- This is the nose of a small drone. It lets 40 kHz sound out and in, protects the sonar behind it and keeps the sonar board in place.
- Datum: centre of the front face; x across, y up the face, depth measured behind it.
- The face is a shield about 20 mm wide and high.
- The drone's shell begins at a plane 5.9 mm behind the centre, leaning 15 degrees to the face and nearer at the top. The part ends below at right angles to that plane, 14.9 mm under the centre.
- The shell's opening is 8.3 mm from the centre at each side. At its top a ledge, with its edge about 7.1 mm up, has a free rear face at depth 11.5.
- Two 1.4 x 7 mm thread-forming screws come from inside at x ±3.2, y -10.1, heads at depth 11.5.
- The sonar board's front lies at depth 8.7. It is loose until this part goes on. A notch in its top edge, 2.8 mm wide and reaching down to 5.8 mm above the centre, lets a hook pass.
- Sound ducts end behind the face at (±5.1, 3.9) and (±2.1, -6.2), and should all hear alike.
- Knocks against walls; 10,000 a year.

Sound needs open area and the knocks need ribs, so the face is a triangular lattice: ribs 0.6 mm wide and 0.7 mm deep, at a pitch of 2.37 mm, about 30% open. Its ribs pass over the middle of all four ducts, so each duct hears through two like holes. The lattice lies 0.3 mm below a rounded rim, which takes the knocks.

PA6 flows into such thin ribs and bends without breaking. The part is injection moulded and drawn along its holes.

Three tabs centre it in the shell. The side ones run on to depth 8.6 and shut the sonar board in with 0.1 mm of play. At the top a hook, 0.7 mm thick, snaps behind the ledge. Its free length of 6.3 mm bends by about 0.5 mm, a strain of 1.5 x 0.7 x 0.5/6.3² = 1.3%. One slide forms the barb. Two bosses in the chin take the screws.

The model, in build123d:

```python
"""Grille."""

import functools
import math
from build123d import *

DOWN = (Align.CENTER, Align.CENTER, Align.MAX)
DRAFT = 1
STRUT_DRAFT = 0.6
LEAD_IN = 30
NOSE_AT, NOSE_TILT = (0, -24.7, 32.5), 15
NOSE = Location(NOSE_AT, (90 - NOSE_TILT, 0, 0))
SHIELD = [(2.9, -10), (6.6, -6.4), (9.7, 0.6), (9.9, 6.2), (5, 9.4)]  # corners that the rim's curve rounds
CHIN_WAY = [(-0.01, -1), (-0.02, -0.1), (0, 0), (0, 0), (0, 0)]
SEAM_Y, HEM_Z = -19, 18.1
COWL = [(0, 0, 0), (1.2, 0.05, 0.5), (2.1, 0.09, 2), (3.1, 0.13, 4), (4.5, 0.19, 5.8), (6.5, 0.27, 6.7), (9, 0.37, 7), (12, 0.5, 7.2)]
RIM_W, RIM_EDGE, RIM_PROUD = 1.25, 0.5, 0.3
LATTICE_T, LATTICE_PITCH, LATTICE_RIB, LATTICE_NODE, LATTICE_DRAFT, LATTICE_EDGE = 0.7, 2.37, 0.6, 0.9, 1, 0.12
LATTICE_BACK, LATTICE_COLUMN = RIM_PROUD + LATTICE_T, LATTICE_PITCH * math.sqrt(3) / 2
TAB_W, TAB_T, TAB_END, TAB_Y, TAB_PLAY = 3.6, 0.7, 5.2, 3.3, 0.1
CHIN_SCREWS = [(3.2, -10.1), (-3.2, -10.1)]
CHIN_BOSS = 2.8
HOOK_W, HOOK_T, HOOK_Y, HOOK_BARB, HOOK_PLAY = 2.4, 0.7, 7, 0.6, 0.05  # a snap hook behind the tunnel's ledge holds its crown
TUNNEL_IN = 1.5
ROOM_DEPTH = 11.5
BOSS_PILOT = 1.1
PILOT_SPARE = 0.6
CANOPY_SCREW_L = 7
SONAR_DEPTH = 8.7


def slope(height, angle=DRAFT):
    return height * math.tan(math.radians(angle))


def rounded(corners, closed=False):
    """A spline that rounds each corner of a polygon, from the middle of one side to the middle of the next."""
    p = [Vector(c) for c in ([corners[-1], *corners, corners[0]] if closed else corners)]
    ends = [(a + b) / 2 for a, b in zip(p, p[1:])]
    if not closed:
        ends[0], ends[-1] = p[0], p[-1]
    points = [a * (1 - t) ** 2 + c * 2 * t * (1 - t) + b * t * t for a, c, b in zip(ends, p[1:], ends[1:]) for t in (0, 1 / 3, 2 / 3)]
    return Edge.make_spline(points + ends[-1:] * (not closed), periodic=closed, parameters=list(range(len(points) + 1)))


def even(rows, count):
    """Rows at even steps, on curves that pass through the given ones and never overshoot them."""
    steps = [math.dist(a, b) for a, b in zip(rows, rows[1:])]
    rates = [[(v - u) / h for u, v in zip(a, b)] for a, b, h in zip(rows, rows[1:], steps)]
    slopes = [rates[0], *([2 * p * q / (p + q) if p * q > 0 else 0 for p, q in zip(a, b)] for a, b in zip(rates, rates[1:])), rates[-1]]
    out = []
    for i in range(count):
        s, k = i * sum(steps) / (count - 1), 0
        while k < len(steps) - 1 and s > steps[k]:
            s, k = s - steps[k], k + 1
        t, h = s / steps[k], steps[k]
        out.append([(1 + 2 * t) * (1 - t) ** 2 * a + t * (1 - t) ** 2 * h * p + t * t * (3 - 2 * t) * b + t * t * (t - 1) * h * q
                    for a, b, p, q in zip(rows[k], rows[k + 1], slopes[k], slopes[k + 1])])
    return out


def shield(depth=0.0, grow=0.0, chin=0.0, way=CHIN_WAY):
    """The grille's outline at a depth behind its face, grown all round and drawn down at the chin."""
    half = [Vector(x + chin * dx, y + chin * dy) for (x, y), (dx, dy) in zip(SHIELD, way)]
    p = half + [Vector(-c.X, c.Y) for c in half[::-1]]
    out = [(b - a).normalized().cross(Vector(0, 0, 1)) for a, b in zip(p[-1:] + p, p)]
    corners = [c + (m + n) * grow / (1 + m.dot(n)) - Vector(0, 0, depth) for c, m, n in zip(p, out, out[1:] + out[:1])]
    return Face(Wire([rounded(corners, closed=True)]))


SEAM = Plane(NOSE.inverse() * Plane.XZ.offset(-SEAM_Y).location)
HEM = Plane(NOSE.inverse() * Plane.XY.offset(HEM_Z).location)


def tab_zones(grow=0.0):
    """Where the three locating tabs stand: at the top and on each side."""
    with BuildSketch() as sketch:
        x, y = SHIELD[3][0] - TUNNEL_IN, SHIELD[4][1] - TUNNEL_IN + 0.2
        with Locations((0, y), (x, TAB_Y), (-x, TAB_Y)):
            Rectangle(TAB_W + grow, TAB_W + grow)
    return sketch.sketch


@functools.cache
def cowl():
    """The nose's outer body, with its rounded rim, before it is trimmed to the seam and the hem."""
    with BuildPart() as part:
        loft([shield(*row) for row in even(COWL, 25)])
        fillet(part.faces().sort_by(Axis.Z)[-1].edges(), RIM_EDGE)
    return part.part


@functools.cache
def cowl_room():
    """The room behind the lattice. It leaves two bosses standing in the chin, each with a pilot hole"""
    end, floor = COWL[-1][0] + 2 * LATTICE_BACK, ROOM_DEPTH - CANOPY_SCREW_L - PILOT_SPARE
    with BuildPart() as part:
        loft([shield(depth + LATTICE_BACK, grow / 2 - RIM_W - 0.1, chin) for depth, grow, chin in even(COWL, 25)])
        with Locations(*CHIN_SCREWS):
            Cone(CHIN_BOSS / 2 - slope(end - SONAR_DEPTH, 0.6), CHIN_BOSS / 2 + slope(SONAR_DEPTH, 0.6), end, align=DOWN, mode=Mode.SUBTRACT)
        with Locations(*[(x, y, -floor) for x, y in CHIN_SCREWS]):
            Cone(BOSS_PILOT / 2 + 0.06, BOSS_PILOT / 2 - 0.02, COWL[-1][0] - floor, align=DOWN)
    return part.part


@functools.cache
def lattice_air():
    """The recess inside the rim, and the triangular holes between bevelled ribs that run three ways, right up to the rim."""
    column, opening = LATTICE_COLUMN, shield(0, -RIM_W - 0.2)
    places = [(Vector((i + third / 3) * column, LATTICE_NODE + (j + (i + third) / 2) * LATTICE_PITCH), 60 * (third - 1))
              for i in range(-5, 5) for j in range(-8, 8) for third in (1, 2)]
    reach, clear = shield(0, 0.05 - RIM_W), column / 3 - LATTICE_RIB / 2
    with BuildPart() as hole:
        for depth, radius in ((0, clear + LATTICE_EDGE), (1.5 * LATTICE_EDGE, clear), (LATTICE_T, clear - slope(LATTICE_T, LATTICE_DRAFT))):
            with BuildSketch(Plane.XY.offset(-RIM_PROUD - depth)):
                RegularPolygon(radius, 3, major_radius=False)
        loft(ruled=True)
    with BuildPart() as part:
        with Locations(*[Location(p, turn) for p, turn in places if reach.is_inside(p)]):
            add(hole.part)
        extrude(opening, amount=LATTICE_BACK + 1, dir=(0, 0, -1), mode=Mode.INTERSECT)
        loft([shield(-0.3, 0.3 - RIM_W + 0.15), shield(RIM_PROUD, -RIM_W)])
    return part.part


@functools.cache
def tabs():
    """Three tabs that reach past the seam and centre the nose in the canopy. Those at the sides run on, and shut the sonar board in on its ledge.
    Their roots close a few of the holes at the rim"""
    zones, outer, length = tab_zones(), -TUNNEL_IN - TAB_PLAY, SONAR_DEPTH - LATTICE_BACK - TAB_PLAY
    with BuildPart() as roots:
        extrude(shield(LATTICE_BACK, 0.3 - RIM_W), amount=SONAR_DEPTH, dir=(0, 0, -1))
        split(bisect_by=SEAM.offset(0.1))
    with BuildPart() as part:
        extrude(shield(LATTICE_BACK, outer), amount=length, dir=(0, 0, -1))
        with Locations((0, HOOK_Y, -TAB_END)):
            Box(2 * TAB_W, TAB_W, SONAR_DEPTH, align=DOWN, mode=Mode.SUBTRACT)
        add(roots.part)
        extrude(zones, amount=SONAR_DEPTH, dir=(0, 0, -1), taper=DRAFT / 2, mode=Mode.INTERSECT)
        loft([shield(0, outer - TAB_T), shield(SONAR_DEPTH, slope(SONAR_DEPTH, DRAFT / 2) + outer - TAB_T)], mode=Mode.SUBTRACT)
    return part.part


@functools.cache
def hook():
    """An arm under the top tab. It passes the sonar board and the ledge, and its barb springs up behind them by 0.5"""
    catch, crest, under = ROOM_DEPTH + HOOK_PLAY, HOOK_Y + HOOK_BARB, HOOK_Y - HOOK_T
    tip = catch + HOOK_BARB / 2 + slope(HOOK_BARB, 90 - LEAD_IN)
    with BuildPart() as part:
        with BuildSketch(Plane.YZ):
            Polygon((under - slope(tip, STRUT_DRAFT), -LATTICE_BACK), (under, -tip), (HOOK_Y, -tip), (crest, -catch - HOOK_BARB / 2), (crest, -catch),
                    (HOOK_Y, -catch), (HOOK_Y, -TAB_END), (crest, -TAB_END), (crest, -LATTICE_BACK), align=None)
        extrude(amount=HOOK_W, both=True)
        for side in (1, -1):
            split(bisect_by=Plane((side * HOOK_W / 2, 0, -SONAR_DEPTH), z_dir=(side, 0, -slope(1, STRUT_DRAFT))), keep=Keep.BOTTOM)
    return part.part


@functools.cache
def make_grille():
    body, room, air, lugs = cowl(), cowl_room(), lattice_air(), [tabs(), hook()]
    with BuildPart() as part:
        add(body)
        add(room, mode=Mode.SUBTRACT)
        split(bisect_by=SEAM)
        split(bisect_by=HEM)
        add(air, mode=Mode.SUBTRACT)
        add(lugs)
    return part.part


result = make_grille()
```
